A carriage runs through a slit that is closed by a steel band above and a soft belt below. At each end of the carriage, this part must part the two strips ahead of the metal. x is from the carriage's middle, heights from the bore's axis.

- The carriage's neck is 5.5 mm wide and ends at x 50. A keyhole crosses it: 3.97 mm round at x 46.5, height 22, with a 2.38 mm slot out to the end.
- The slit is 7 mm wide from height 21.2 to 22.6, and flares to 7.9 mm at 23.05.
- Band: underside at height 30.1 at x 50, and 26.6 at x 60. Only its middle 11.4 mm is bare.
- Belt: top at height 11.0 at x 50, and 13.7 at x 60. Ribs stand 2.9 mm either side of its centre.
- Sliding at up to 1,000 mm/s, dry.
- Two per cylinder, 4,000 a year.

Both strips slide over this part, so it is acetal, and its sloped and rounded faces are cheapest to repeat by injection moulding. It is parted through its middle plane.

It stands 6 mm out from the neck. The upper and lower edges slope with the strips, about 0.2 mm clear of them, so they guide without constant rubbing. Above, a shoe 9 mm wide lifts the band and stays inside its bare middle. Below, the foot is 4 mm wide and passes between the belt's ribs.

Cheeks 6.4 mm wide run in the slit with 0.3 mm on each side. They also keep the aluminium neck off its walls. Plain cheeks wouldn't: the key slides freely across the neck, which could cross its own 0.75 mm gap and rub. So one cheek reaches back beside the neck to x 41, 3.5 mm past the keyhole, as a tongue 0.45 mm thick and 2.4 mm high. The neck can move only 0.3 mm that way before the tongue lies on the wall, and stays 0.45 mm off it. The mould's parting steps out to the tongue, whose root in front of the neck is solid, so that the mould opens without a slide. The two parts face opposite ways in the carriage, so between them they guard both walls. A key with 0.1 mm of play all round slips into the keyhole from the side, until the tongue meets the neck; the two parts so go in from opposite sides. Once the carriage is in the barrel, the slit stops it from coming out, so no fastener is needed.

The model, in CadQuery:

```python
"""Belt separator. Its shoe lifts the band and its foot presses the belt down; it is keyed into the yoke from the side, and the slit keeps it there."""

from math import cos, radians, sin, sqrt
import cadquery as cq

BORE = 40
AXIS_Z = 36
SLIT_FOOT = 21.2
SLIT_TOP = 23.05
TOE_R, FLANK = 60, 1  # radius at the foot of an arch, and the straight above it
BAND_TOP = 60.5
BAND_T = 0.15
# an arch is a strip's level, and how far and how steeply the yoke lifts it
BAND_ARCH, BELT_ARCH = (BAND_TOP - BAND_T / 2, 14, 20.5), (AXIS_Z + BORE / 2, -17, 20)
BELT_WEB = 22.1
YOKE_END = 50
NECK_HALF = 2.75
YOKE_UNDER = 25.6
KEYHOLE_X, KEYHOLE_Z, KEYHOLE_PLAY = 46.5, 22, 0.1
KEYHOLE_D, KEYHOLE_NECK = 3.969, 2.381  # 5/32 and 3/32 inch cutters
SEPARATOR_L, SEPARATOR_W, CHEEK_W, SHOE_W, STRIP_GAP = 6, 4, 6.4, 9, 0.2
TONGUE_END, TONGUE_H = 41, 2.4  # one cheek reaches back so far, between the neck and the slit's wall


def outline(points, radius=0):
    """A polygon whose corners are rounded by radius, or by a point's third number."""
    corners = [p[:2] for p in points]
    sketch = cq.Sketch().polygon(corners + corners[:1])
    for p in points:
        r = p[2] if len(p) > 2 else radius
        if r:
            sketch = sketch.vertices(cq.NearestToPointSelector((p[0], p[1], 0))).fillet(r).reset()
    return sketch


def crown_radius(arch):
    _, rise, angle = arch
    a = radians(angle)
    return (abs(rise) - FLANK * sin(a)) / (1 - cos(a)) - TOE_R


def crown_z(arch, x, inside=0):
    """Height at x of the arc that lies so far inside a strip's crown."""
    z, rise, _ = arch
    r, sense = crown_radius(arch), rise / abs(rise)
    return z + rise - sense * (r - sqrt((r - inside) ** 2 - x**2))


nose = YOKE_END + SEPARATOR_L
top = [(x, crown_z(BAND_ARCH, x, BAND_T / 2 + STRIP_GAP) - AXIS_Z) for x in (nose, YOKE_END)]
foot = [(x, crown_z(BELT_ARCH, x, BELT_WEB - BORE / 2 + STRIP_GAP) - AXIS_Z) for x in (YOKE_END, nose)]
web = outline([(*foot[0], 1), (*foot[1], 4), (*top[0], 2), top[1]])
shoe = outline([(YOKE_END, YOKE_UNDER + 1), (nose, YOKE_UNDER - 1.2, 0.5), (*top[0], 2), top[1]])
cheeks = outline([(YOKE_END + 1.5, SLIT_FOOT - 0.6), (nose - 1, SLIT_FOOT - 0.6), (nose - 1, SLIT_TOP + 0.4), (YOKE_END + 1.5, SLIT_TOP + 0.4)], 0.8)

separator = (
    cq.Workplane("XZ").placeSketch(web).extrude(SEPARATOR_W / 2, both=True)
    .union(cq.Workplane("XZ").placeSketch(shoe).extrude(SHOE_W / 2, both=True, taper=2))
    .union(cq.Workplane("XZ").placeSketch(cheeks).extrude(CHEEK_W / 2, both=True, taper=1))
)

for x, y in ((TONGUE_END, NECK_HALF), (YOKE_END, 0)):  # the tongue beside the neck, and its solid root in front of it
    tongue = (
        cq.Workplane("XZ", origin=(0, -y, 0))
        .moveTo(x, KEYHOLE_Z)
        .rect(YOKE_END + 2.5 - x, TONGUE_H, centered=(False, True))
        .extrude(CHEEK_W / 2 - y)
    )
    separator = separator.union(tongue)

# the separator's key, which holds it in the yoke's end
key = (
    cq.Workplane("XZ")
    .moveTo(KEYHOLE_X, KEYHOLE_Z)
    .circle(KEYHOLE_D / 2 - KEYHOLE_PLAY)
    .extrude(NECK_HALF, both=True)
)
key_neck = (
    cq.Workplane("XZ")
    .moveTo(KEYHOLE_X, KEYHOLE_Z)
    .rect(YOKE_END + 1 - KEYHOLE_X, KEYHOLE_NECK - 2 * KEYHOLE_PLAY, centered=(False, True))
    .extrude(NECK_HALF, both=True)
)

result = separator.union(key.union(key_neck))
```
